Hoses and wiring under an incubator's water basin are reached through an opening in the floor of its case. This part closes that opening. If a hose leaks, the water must show on the bench instead of collecting near mains wiring.

- Opening: 300 x 460 mm with 20 mm corners. Its centre is the datum, y running front to back.
- The floor is 1.9 mm thick and flat underneath for at least 25 mm round the opening.
- M4 threads in the floor: x ±161 at y -220, 0 and 220; x 0 at y ±241.
- The cabinet stands 40 mm above the bench and is not turned over, so the part goes on from below.
- It must be earthed by a 4 mm stud, near x -120, y 0.
- No load but its own weight and an occasional spill.
- Yearly need: 1,000.

A flat plate does this job. I cut it by laser from 1.21 mm galvanised DX51D; the zinc protects it where a spill may stand, so it needs no paint.

It measures 344 x 504 mm, which laps the opening by 22 mm all round. The eight 4.5 mm screw holes lie in the middle of that lap, 11 mm from the opening and 11 mm from the plate's own edge.

Because it is fitted under the floor, its upper face lies 1.9 mm below the floor's. Water therefore runs onto it and leaves through two 10 mm holes on the centreline, at y ±180. One sits towards each end, so a cabinet that leans a little forward or back still drains. They are too small for a finger.

Holes of 4 mm would be too small for the water as well. Surface tension at a 4 mm hole can carry 4 x 0.072 / 0.004 = 72 Pa, or 7.3 mm of water, yet the floor is awash once 1.9 + 1.21 = 3.1 mm stands above the hole's lower edge. A slow leak could so spread towards the wiring before it shows on the bench. At 10 mm the same sum gives 4 x 0.072 / 0.010 = 29 Pa, so the holes hold back 2.9 mm at most and run before the floor is awash.

A third hole, of 4 mm at x -120, takes the earth stud. The corners are rounded to 8 mm.

The model, in CadQuery:

```python
"""Hatch."""

import cadquery as cq

T = 1.21
M4 = 4.5
HATCH_W = 300
HATCH_L = 460
HATCH_LIP = 22
HATCH_EARTH = (-120, 0)
HATCH_DRAIN = 10  # in a smaller hole, surface tension holds back too much water
HATCH_SCREWS = [(x * (HATCH_W + HATCH_LIP) / 2, y) for x in (-1, 1) for y in (-220, 0, 220)] + [(0, y * (HATCH_L + HATCH_LIP) / 2) for y in (-1, 1)]


def pair(x, pitch):
    return [(x, -pitch / 2), (x, pitch / 2)]


def slab(w, l, r, t):
    return cq.Workplane("XY").rect(w, l).extrude(t).edges("|Z").fillet(r)


result = (
    slab(HATCH_W + 2 * HATCH_LIP, HATCH_L + 2 * HATCH_LIP, 8, T)
    .faces(">Z")
    .workplane(origin=(0, 0, T))
    .pushPoints(HATCH_SCREWS)
    .hole(M4)
    .faces(">Z")
    .workplane(origin=(0, 0, T))
    .pushPoints([HATCH_EARTH])
    .hole(4)
    .faces(">Z")
    .workplane(origin=(0, 0, T))
    .pushPoints(pair(0, 360))
    .hole(HATCH_DRAIN)
)
```
